- Bearing of a grapple jaw on its fixed pivot pin; it sits in the jaw's hub and turns with it.
- Datum: the hub's inner end. The hub is 146 mm long with a 95 mm bore.
- Pin: 80 mm nominal, ground to 79.85 mm, hardened.
- A dust seal takes 8 mm at each end of the hub.
- Grease comes out of the pin through an 8 mm hole, 87 mm from the datum.
- The jaw swings 74 degrees in about 2 s. The bush bears 450 kN when the machine drags the jaw.
- Stone dust and water outside the seals.
- Yearly need: 480.

The seals leave 130 mm, and the bush uses all of it. The grease groove and the end chamfers take 16 mm out of the bearing surface, so 450 kN presses with 450,000/(80 × 114) = 49 MPa. Bronze would bear that but would wear quickly once grit passes a seal. I use 16MnCr5, case-hardened: the bore resists scratching, and the core stays tough for pressing in.

It is turned, hardened and then ground inside and out. The outside is 95.09 mm, which gives 0.09 mm of press in the hub.

The groove, 1 mm deep, lies 79 mm from the inner end, over the pin's grease hole. It runs all round, so grease passes at any jaw angle. Its sides are ramped 1 in 3, so no sharp edge scrapes the film off the pin.

CAD program (CadQuery, mm):

```python
"""Pivot bush. Z = 0 is its own inner end, 8 mm into the hub from the datum; Z points to the hub's outer end."""

import cadquery as cq

PIVOT_D = 80
RELIEF_DEPTH, RELIEF_SLOPE = 1, 3  # shallow grooves in bores, ramped 1 in 3
HUB_Y = 125
HUB_L = 146
PIVOT_BUSH_D = 95
BUSH_PRESS = 0.09
DUST_SEAL_W = 8


def half_section(points):
    """The face through (radius, height) points, to be revolved about Z."""
    return cq.Workplane("XZ").polyline(points).close()


def ring_section(bore, outside, length, edge=1.0):
    a, b = bore / 2, outside / 2
    return [(a + edge, 0), (b - edge, 0), (b, edge), (b, length - edge), (b - edge, length), (a + edge, length),
            (a, length - edge), (a, edge)]


def relief(bore, z, width):
    """A shallow groove round a bore, with ramps that run out into the air."""
    air, floor, ramp = bore / 2 - 1, bore / 2 + RELIEF_DEPTH, RELIEF_SLOPE * (RELIEF_DEPTH + 1)
    return [(air, z - width / 2 - ramp), (floor, z - width / 2), (floor, z + width / 2), (air, z + width / 2 + ramp)]


GREASE_Y = HUB_Y + HUB_L / 2 + 14  # the pin's grease hole, 14 mm outward from the hub's middle; HUB_Y is the datum on the same scale
GREASE_OUTLET_D = 8  # the pin's grease hole; the groove's floor is as wide
PIVOT_BUSH_L = HUB_L - 2 * DUST_SEAL_W
PIVOT_BUSH = ring_section(PIVOT_D, PIVOT_BUSH_D + BUSH_PRESS, PIVOT_BUSH_L)
PIVOT_BUSH_GROOVES = [relief(PIVOT_D, GREASE_Y - HUB_Y - DUST_SEAL_W, GREASE_OUTLET_D)]

part = half_section(PIVOT_BUSH).revolve(360, (0, 0, 0), (0, 1, 0))
for hollow in PIVOT_BUSH_GROOVES:
    part = part.cut(half_section(hollow).revolve(360, (0, 0, 0), (0, 1, 0)))

result = part
```
